In each leg of a six-legged robot a hip block swings 12° each way about an upright axis; 360 are needed a year. Heights count from the top of the lower bearing, which is 6.6 mm across, and distances outward from the axis. Grooved 3 mm pins, 8 and 12 mm long, are pressed in below and above; the upper bearing, 8 mm across, starts at height 23.2. The thigh turns on a 2.03 mm pin at 9 out, height -0.8, with cheeks 6.3 mm apart. A 2 mm thick link hangs on a fixed 2.03 mm pin at 7.2 out, height 25.4. A push rod 2.5 mm thick crosses the axis between heights 7 and 15, rising outward, and steers the block sideways. Inboard, the gear case has a curved face of 16.6 mm radius about the axis, with an opening 11.2 mm wide from height 5.2 to 11.8 that must stay covered. Loads reach 64 N on the lower pin and 65 N on the thigh's.

Pins, window, fork and cover lie in different directions, so I have the block printed in PA12 powder, which needs no supports, and make the pin holes afterwards in one jig. Both hip seats then share one axis.

The body is 6 mm wide, which leaves 1.5 mm on each side of the 3 mm pins. The upper pin sits 6 mm deep and the lower one 4.2. The rod's window is 2.75 mm wide, 0.25 more than the rod, so sideways movement reaches the leg with little play. Its mouth is flared. The thigh's pin runs in 2.1 mm and the link's is pressed into 2.0, in a horn that passes outside the upper bearing and has a 2.4 mm fork.

A curved shield 1 mm thick runs at 16.2 mm radius, 0.4 mm from the gear case. The opening spans 39°, and the swing adds 24°, so 70° of arc covers it at both ends of travel. Only a 3 mm slot for the rod stays open.

The part in CadQuery (millimetres):

```python
"""Swivel. Hip block: turns on a pin at each end, carries thigh and guide link, and steers by the push rod in its window.

Z counts from the floor: height 0 of the brief, the top of the lower bearing, is at Z 29.8. X runs outward from the hip axis.
"""

import math
import cadquery as cq

slip = 0.3  # between printed faces that pass each other
float_z = 0.1  # between turned faces, and under a thrust face
lead_in, bore_lead = 0.4, 0.25
drill_angle = 118
tray_z = 26.2
shell_top = 59
hip_boss = 6
hip_pin_d = 3
hip_pin_seat = 4.2
top_pin_seat = 6
stay_eye_t = 3.6
lift_pivot = (9, 29)
guide_anchor = (7.2, 55.2)
pin_grip_d = 2
pin_run_d = 2.1
leg_w = 6
slot_w = 2.4
swivel_foot, swivel_top, swivel_back, horn_x, horn_top = tray_z + stay_eye_t + slip, shell_top - hip_boss - float_z, -3.2, 4.4, 58
swivel_outline = [(swivel_back, swivel_foot), (3.6, swivel_foot), (7, 26), (10.5, 26), (12, 28), (12, 31), (6.5, 36), (6.5, 47), (10, 52),
                  (10, horn_top), (horn_x, horn_top), (horn_x, swivel_top), (swivel_back, swivel_top)]
window_sill, window_top, window_rise, guide_slot_z = 36, 45.1, 20, 52.4  # of the swivel
shield_r, shield_t, shield_angle, shield_foot, shield_top = 16.2, 1, 70, 34, 43.2  # shuts the gear case's window as the hip swings
shield_slot, shield_rim, shield_arm_w, shield_arm_t = 41.4, 2.2, 3, 2.8
rod_t = 2.5
rod_slot_w = rod_t + 0.25


def drilled_section(d, depth, mouth=0):
    """Half section of a blind hole that runs up from the origin and ends in the drill's point."""
    r = d / 2
    entry = [(r + mouth, 0), (r, mouth)] if mouth else [(r, 0)]
    points = [(0, 0), *entry, (r, depth), (0, depth + r / math.tan(math.radians(drill_angle / 2)))]
    return cq.Workplane("XZ").polyline(points).close()


rise = math.tan(math.radians(window_rise))
swivel = (
    cq.Workplane("XZ")
    .polyline(swivel_outline).close()
    .extrude(leg_w / 2, both=True)
    .edges("|Y").fillet(1)
    .faces("<Y or >Y").edges().chamfer(lead_in)
)
pivots = (
    cq.Workplane("XZ")
    .moveTo(*lift_pivot).circle(pin_run_d / 2)
    .moveTo(*guide_anchor).circle(pin_grip_d / 2)
    .extrude(leg_w, both=True)
)
swivel = swivel.cut(pivots)

window = (  # window for the push rod: roof and mouth rise with the rod
    cq.Workplane("XZ")
    .polyline([(-leg_w, window_sill - leg_w * rise), (0, window_sill), (2 * leg_w, window_sill),
               (2 * leg_w, window_top + 2 * leg_w * rise), (-leg_w, window_top - leg_w * rise)])
    .close()
    .extrude(rod_slot_w / 2, both=True)
)
back_top = window_top + swivel_back * rise
mouth = (  # flared mouth
    cq.Workplane("XY", origin=(swivel_back, 0, back_top))
    .polygon(4, rod_slot_w + 2 * lead_in)
    .extrude(window_sill - window_top)
)
swivel = swivel.cut(window).cut(mouth)

fork = (  # fork for the guide link
    cq.Workplane("XY", origin=(horn_x - slip, 0, guide_slot_z))
    .box(2 * leg_w, slot_w, horn_top - guide_slot_z, centered=(False, True, False))
)
fork_lead = (
    cq.Workplane("YZ", origin=(horn_x - slip, 0, horn_top))
    .polygon(4, slot_w + 2 * lead_in)
    .extrude(2 * leg_w)
)
swivel = swivel.cut(fork).cut(fork_lead)

inner = shield_t - shield_r
arm = (  # arm over the rod
    cq.Workplane("XZ")
    .polyline([(inner, shield_slot), (swivel_back, back_top), (0, window_top), (0, back_top + shield_arm_t),
               (swivel_back, back_top + shield_arm_t), (inner, shield_top)])
    .close()
    .extrude(shield_arm_w / 2, both=True)
)
shield = (  # shield, with a stiffening rim
    cq.Workplane("XZ")
    .polyline([(-shield_r, shield_foot), (inner, shield_foot), (inner, shield_slot), (inner + shield_rim, shield_slot + shield_rim * rise),
               (inner + shield_rim, shield_top), (-shield_r, shield_top)])
    .close()
    .revolve(shield_angle, (0, 0, 0), (0, 1, 0))
    .rotate((0, 0, 0), (0, 0, 1), -shield_angle / 2)
)
rod_slot = (
    cq.Workplane("XY", origin=(-shield_r, 0, shield_foot))
    .box(4 * shield_t, rod_slot_w + slip, shield_slot - shield_foot, centered=(True, True, False))
)
swivel = swivel.union(arm).union(shield).cut(rod_slot)

for face, way, seat in ((swivel_foot, 0, hip_pin_seat), (swivel_top, 180, top_pin_seat)):
    bore = (
        drilled_section(hip_pin_d, seat, bore_lead)
        .revolve(360, (0, 0, 0), (0, 1, 0))
        .rotate((0, 0, 0), (1, 0, 0), way)
        .translate((0, 0, face))
    )
    swivel = swivel.cut(bore)

result = swivel
```
